Design the axle for a drone arm's elbow. From its middle, a plastic end fitting with a 12 mm reamed bore reaches 23.5 mm to each side and must turn with the axle. At its middle, a 3.4 mm hole for an M3 screw runs through one wall into the bore, square to it, and the screw's head seats 12 mm from the axle's centre line. Two 608 bearings, 8 mm bore and 7 mm wide, sit in the other link's cheeks, from 27 to 34 mm out on each side. Their inner rings are 12.5 mm outside. The axle goes in from one side through 18.5 mm openings in the cheeks, before the bearings are pressed in. A stalled cylinder and the arm's weight put up to 640 N across the joint, which swings through about 60° at up to 8° a second. The craft flies, and weight matters. Ten axles are needed a year.

The bearings want 8 mm journals and the fitting a 12 mm body, so this is a stepped bar, turned from 7075-T6. The body is 11.97 mm in diameter and 54 mm long. Its end faces locate the inner rings, and being smaller than 12.5 mm they touch nothing else.

Each journal is 8.006 mm in diameter for a light press fit, and 6.8 mm long. It ends 0.2 mm inside its bearing, so the head of an M5 screw in the axle's end clamps the ring and not the axle. An M3 thread across the middle takes a lock screw, which makes the axle turn with the fitting.

The weakest section is the middle, where the M3 thread crosses. With the load spread along the fitting, the moment there is 320 × (30.5 − 11.75) = 6,000 N mm on 97 mm³, or 62 MPa. The alloy has ample strength for that at a third of steel's weight.

The model, in build123d:

```python
"""Elbow axle."""

from build123d import *

BEARING_D = 8
BEARING_B = 7
BEARING_SUNK = 1
AXLE_D, AXLE_PLAY, AXLE_THREAD, AXLE_CENTRE = 12, 0.03, 11, 5.8
PRESS = 0.006
ELBOW_HALF = 35
X = Vector(1, 0, 0)
Z = Vector(0, 0, 1)
CUT = Mode.SUBTRACT


def rod(d, start, end, mode=Mode.ADD):
    """A cylinder from one point to another."""
    way = Vector(end) - Vector(start)
    add(Solid.make_cylinder(d / 2, way.length, Plane(Vector(start), z_dir=way)), mode=mode)


def bore(d, mouth, floor, lead=0.0):
    """A round hole, with a lead-in chamfer at its mouth."""
    rod(d, mouth, floor, CUT)
    if lead:
        add(Solid.make_cone(d / 2 + lead, d / 2, lead, Plane(Vector(mouth), z_dir=Vector(floor) - Vector(mouth))), mode=CUT)


def turned(points, axis=Axis.Z, mode=Mode.ADD):
    """An outline of (radius, z), or of (x, radius) about x, revolved."""
    with BuildSketch(Plane.XZ) as outline:
        Polygon(*points, align=None)
    revolve(outline.sketch, axis=axis, mode=mode)


def axle_outline(half):
    """(radius, z) from the middle to one end, between the outer faces of two 608 bearings; journals 8 k5."""
    shoulder = half - BEARING_SUNK - BEARING_B
    end, body, journal = shoulder + BEARING_B - 0.2, (AXLE_D - AXLE_PLAY) / 2, (BEARING_D + PRESS) / 2
    return [(body, shoulder - 0.5), (body - 0.5, shoulder), (journal, shoulder), (journal, end - 0.4), (journal - 0.4, end), (0, end)]


half = ELBOW_HALF

side = axle_outline(half)
end = side[-1][1]
with BuildPart() as p:
    turned(side + [(r, -z) for r, z in reversed(side)])
    for s in (1, -1):
        bore(5, Z * s * end, Z * s * (end - AXLE_THREAD), (AXLE_CENTRE - 5) / 2)
    bore(3, X * AXLE_D, X * -AXLE_D)

result = p.part
```
